- Closes the battery opening in a guided vehicle's side. One person lifts it off with a key and no tools.
- Datum: sill's top, at the middle of the opening, on the wall's outer face; y along the wall, z up, x inward.
- Opening: 300 mm long, from the sill to the deck's top at z 235, and on into the deck's edge as far as x 15.
- Wall and deck are 3 mm sheet; the door should be flush with both.
- A ledge with its top at z 232 runs from x 7 to x 28.
- Cam lock: M19 barrel with flats 16 mm apart, axis at y 0, z 198.
- Two hooks, 40 mm wide at y ±90, are joined to its inner face and drop behind the sill.
- A hand may push on it with 250 N.
- Indoors; handled at every battery change. 200 a year.

To lie flush with 3 mm walls and deck, the door is itself 3 mm S235, laser cut and bent once. The return at the top reaches 14 mm inward and lies on the ledge, so the door's weight isn't left to the lock.

It is 297 mm long and 234 mm high. That leaves 1.5 mm at each end and 1 mm at the sill and at the deck's edge, enough for powder coat and for lifting it in and out by hand. The bend has a 4 mm inner radius.

Pushed in the middle with 250 N, and held at top and bottom, it sees 14.6 N m over 445 mm³: 33 MPa.

The lock's hole is 19.3 mm with flats 16.3 mm apart. The flats stop the barrel turning with the key, and the extra 0.3 mm makes room for the coating. Tumbling breaks all the edges, because people carry this piece.

The part in build123d (millimetres):

```python
"""Door. Battery door; it wraps over the deck's edge.

Here x runs outward from the vehicle's middle and z up from the floor: the wall's outer face is at x 200, the sill's top at z 45.
"""

from build123d import *

WIDTH = 400
DECK_Z = 280
SKIN = 3
BEND = 4
SEAM = 1
HALF = WIDTH / 2
INNER = HALF - SKIN
DOOR_LENGTH = 300
DOOR_WRAP = 15
SILL_Z = 45
LOCK_Z = 243
LOCK_HOLE = 19
LOCK_FLATS = 16


def outline(*corners):
    """A flat shape through corners (u, v), or (u, v, radius) where they are rounded."""
    face = Face(Wire.make_polygon([c[:2] for c in corners]))
    for u, v, radius in (c for c in corners if len(c) == 3):
        face = face.fillet_2d(radius, [face.vertices().sort_by_distance((u, v, 0))[0]])
    return face if face.normal_at().Z > 0 else -face


def bent(points, thickness, radius):
    """Section of a bent sheet that lies to the left of the way through points; radius is the inner one."""
    ways = [(Vector(b) - Vector(a)).normalized() for a, b in zip(points, points[1:])]
    right, left = [], []
    for point, come, go in zip(points, [ways[0], *ways], [*ways, ways[-1]]):
        across = Vector(-come.Y - go.Y, come.X + go.X) / (1 + come.dot(go))
        other, turn = Vector(point) + across * thickness, come.cross(go).Z
        radii = [(), ()] if abs(turn) < 1e-9 else [(radius + thickness,), (radius,)][:: 1 if turn > 0 else -1]
        right.append((*point, *radii[0]))
        left.append((other.X, other.Y, *radii[1]))
    return outline(*right, *left[::-1])


with BuildPart() as door:
    section = bent([(HALF, SILL_Z + SEAM), (HALF, DECK_Z), (HALF - DOOR_WRAP + SEAM, DECK_Z)], SKIN, BEND)
    extrude(Plane.XZ * section, amount=DOOR_LENGTH / 2 - 1.5 * SEAM, both=True)
    with BuildSketch(Plane.YZ.offset(INNER)):
        with Locations((0, LOCK_Z)):
            Circle((LOCK_HOLE + 0.3) / 2)
            Rectangle(LOCK_FLATS + 0.3, 2 * LOCK_HOLE, mode=Mode.INTERSECT)
    extrude(amount=SKIN, mode=Mode.SUBTRACT)

result = door.part
```
